Wanted: the end closure of a low bumper beam, 500 a year. The beam is a steel tube 70 mm wide and 100 mm high, with 5 mm walls and 10 mm outer corner radii. A floor foot is screwed to the closure's outer face and anchors the beam's tip.

From the beam's axis, the foot's four M8 screws lie 21 mm to either side and 33 mm above and below. The foot is 6 mm thick there, and its anchor sits 42 mm beyond the closure. A pallet truck may push the tip sideways with 1 kN. The foot must be replaceable after a knock, and the tube's inside can't be reached by then. Nothing may stand out past the tube's outline, where shins and pallets pass. The hall is dusty, with some splashing.

The closure must cover the tube's end, hold four screws without nuts, and stay inside the tube's outline. A plate with that outline does it: 70 × 100 mm with 10 mm corners, laser-cut from S235, welded on and painted with the beam.

It is 10 mm thick because of the threads. An M8 × 16 screw through the 6 mm foot reaches 10 mm in, so all of the thickness carries. The four threads go through. They fall inside the tube's 60 × 90 mm hollow, so neither wall nor screw is in the way.

A 1 kN push with the anchor 42 mm out turns the foot with 42 N·m. Over two pairs of screws 42 mm apart, that pulls about 500 N on each, little for an M8 in steel.

CAD program (FreeCAD, mm):

```python
"""Beam cap."""

import FreeCAD as App
import Part
from FreeCAD import Vector

BEAM_W = 70
BEAM_H = 100
BEAM_R = 10
BEAM_CAP = 10
TIP_SCREWS = (42, 66)


def grid_of(pitches, x=0, y=0, z=0, counts=(2, 2)):
    (dx, dy), (nx, ny) = pitches, counts
    return [Vector(x + (i - (nx - 1) / 2) * dx, y + (k - (ny - 1) / 2) * dy, z) for i in range(nx) for k in range(ny)]


def drill(shape, places, d, depth):
    return shape.cut([Part.makeCylinder(d / 2, depth, place, Vector(0, 0, -1)) for place in places])


p = Part.makeBox(BEAM_W, BEAM_H, BEAM_CAP, Vector(-BEAM_W / 2, -BEAM_H / 2, 0))
corners = [e for e in p.Edges if e.BoundBox.ZLength > BEAM_CAP / 2]
p = p.makeFillet(BEAM_R, corners)
p = drill(p, grid_of(TIP_SCREWS, z=BEAM_CAP), 8, BEAM_CAP)

result = p
Part.show(result)
```
